At each rear corner of an oven's cabinet, a post joins the floor frame to the top frame and gives the side and back panels something to be riveted to. The gap between the two frames is 808 mm, and both have outer faces flush with the cabinet's corner. Both panels are 1 mm thick and lie on those faces. Their 4 mm rivets sit 18 mm from the corner, at 103.5, 403.5 and 703.5 mm above the floor frame. The hot inner casing has its own corner 31 mm in from the side face and 32 mm from the back face. The post carries about 25 N from the top. Yearly need: 600.

Two panels meet at a right angle and each needs a flat to be riveted to, which is what stock angle offers. I use 30 x 30 x 3 mm S235 angle, sawn square to 808 mm, so that it butts on both frames and is welded there. It is painted with the frame.

The 25 N load is trivial for this section; the rivets decide its size. A 30 mm leg leaves 12 mm from the hole's centre to the free edge and 15 mm to the other leg, enough for the rivet's tail. It also keeps the steel against the outer faces, away from the hot casing's corner.

Each leg has three 4.2 mm holes at the panels' rivet positions. The hole pattern is the same in both legs, so one part serves both corners. It has a right way up, though: the end holes are 103.5 mm from the lower end and 104.5 mm from the upper, and in a post turned over they would miss the panels' holes by 1 mm. The upper end is therefore marked when the holes are drilled.

The model, in CadQuery:

```python
"""Upright. z = 0 is at its middle, 404 mm above the floor frame, and z points up.
TOP, LOW and the heights worked out from them are measured from the ground under the oven."""

import cadquery as cq

TOP, LOW = 1000, 130
SKIN = 1
PLATE = 3
ANGLE = 30
FRAME_LOW, FRAME_TOP = LOW + SKIN, TOP - SKIN
BAY_LOW = FRAME_LOW + ANGLE
BAY_TOP = FRAME_TOP - ANGLE
MID_Z = (FRAME_LOW + FRAME_TOP - SKIN) / 2
RIVET_HOLE = 4.2
SKIN_PITCH_Z = 300
RIVET_EDGE = 18
ROW_Z = [MID_Z + k * SKIN_PITCH_Z for k in (-1, 0, 1)]
SPOTS = [(RIVET_EDGE, z - (BAY_LOW + BAY_TOP) / 2) for z in ROW_Z]


def rivet_holes(plane):
    """Rivet holes through the leg that lies on plane."""
    return cq.Workplane(plane).pushPoints(SPOTS).circle(RIVET_HOLE / 2).extrude(5, both=True)


def angle_bar(length):
    """Stock angle along z, heel on the axis."""
    return (
        cq.Workplane("XY")
        .polyline([(0, 0), (ANGLE, 0), (ANGLE, PLATE), (PLATE, PLATE), (PLATE, ANGLE), (0, ANGLE)])
        .close()
        .extrude(length / 2, both=True)
    )


part = angle_bar(BAY_TOP - BAY_LOW)

result = part.cut(rivet_holes("XZ")).cut(rivet_holes("YZ"))
```
